- Holds the tap side of a cable connector's jaws open until the fitter has gripped the main cable, then lets them close without being removed.
- Datum: middle of the outer top edge of the lower jaw's front wall; x along the wall, y inwards, z up.
- Wall: 2.2 mm thick, ends at x ±17.3, free depth inside 6 mm. Between x ±12 it stands 3.5 mm higher.
- Upper jaw: two square heels with undersides at z 6, from x ±17.8 to ±20 and y -2.4 to 1.7. They move straight down past the wall's ends.
- Release: about 250 N on both heels together.
- It must stay on the wall in transport and after release, and go on by hand without tools.
- 200,000 a year; moulds without slides preferred.

Release at a set force calls for something that breaks at a known section. Two pins, each 2.1 x 1.4 mm, reach 2.3 mm past the wall's ends under the heels. At 250 N they see 250 / 5.9 = 42 MPa in shear. The moulded pins must be broken to confirm the force.

Each pin sits on a prop that stands on the rim outside x ±12.2, clear of the raised wall. The props end at x ±17.3, so the heels pass outside them once the pins have gone. A 3 mm high strap in front joins the two sides.

Tabs outside and clips inside leave 1.8 mm for the 2.2 mm wall, and acetal is springy enough to grip it. The clips are 5.6 mm long, within the free depth. They lie beyond the tabs along x, so the injection mould can form both faces in a straight pull.

The model, in build123d:

```python
"""Spacer. The origin is the middle of the outer edge of the lower body's front rim."""

from build123d import *

HEEL_Z = -4.5
LOWER_X = 17.3
RIM_Z = 10.5
RIM_WALL = 2.2
TAB_X, TAB_W, TAB_L, TAB_R, TAB_EDGE, SPACER_T = 8, 7, 7, 2.2, 0.4, 1.3
DIMPLE_D, DIMPLE_Z, DIMPLE_DEPTH = 2.5, -1.5, 0.15
STRAP_H, PROP_X = 3, 12.2  # a strap joins the tabs to a prop on each side of the parapet
PIN_L, PIN_W, PIN_T = 2.3, 2.1, 1.4  # two pins, which shear off at about 250 N together
CLIP_W, CLIP_L, CLIP_T, CLIP_GRIP, CLIP_LEAN = 1.8, 5.6, 1, 0.2, 0.5
STANDS, HANGS = (Align.CENTER, Align.MIN), (Align.CENTER, Align.MAX)

top, clip_y = RIM_Z + HEEL_Z, RIM_WALL - CLIP_GRIP
with BuildPart() as spacer:
    with BuildSketch(Plane.XZ.offset(-CLIP_GRIP)) as tabs:
        with Locations((-TAB_X, SPACER_T), (TAB_X, SPACER_T)):
            Rectangle(TAB_W, TAB_L + SPACER_T, align=HANGS)
        fillet(tabs.vertices().group_by(Axis.Y)[0], TAB_R)
    extrude(amount=SPACER_T)
    fillet(spacer.edges().group_by(Axis.Y)[0], TAB_EDGE)
    with BuildSketch(Plane.XZ.offset(SPACER_T - CLIP_GRIP)), Locations((-TAB_X, DIMPLE_Z), (TAB_X, DIMPLE_Z)):
        Circle(DIMPLE_D / 2)
    extrude(amount=-DIMPLE_DEPTH, mode=Mode.SUBTRACT)
    # strap, and two props that stand on the rim, each with a pin that overhangs the lower body's end
    with BuildSketch(Plane.XZ.offset(-CLIP_GRIP)):
        Rectangle(2 * LOWER_X, STRAP_H, align=STANDS)
    extrude(amount=SPACER_T)
    with BuildSketch(Plane.XZ.offset(-CLIP_GRIP)):
        Rectangle(2 * LOWER_X, top, align=STANDS)
        with Locations((0, top)):
            Rectangle(2 * (LOWER_X + PIN_L), PIN_T, align=HANGS)
        Rectangle(2 * PROP_X, top, align=STANDS, mode=Mode.SUBTRACT)
    extrude(amount=-PIN_W)
    # a clip inside the wall under each prop
    with BuildSketch(Plane.YZ.offset(PROP_X), Plane.YZ.offset(-PROP_X - CLIP_W)):
        clip = [(clip_y + CLIP_LEAN, 0), (clip_y, CLIP_T - CLIP_L), (clip_y + CLIP_LEAN, -CLIP_L)]
        Polygon((clip_y, SPACER_T), (clip_y, 0), *clip, *[(y + CLIP_T, z) for y, z in clip[::-1]], (clip_y + CLIP_LEAN + CLIP_T, SPACER_T), align=None)
    extrude(amount=CLIP_W)

result = spacer.part
```
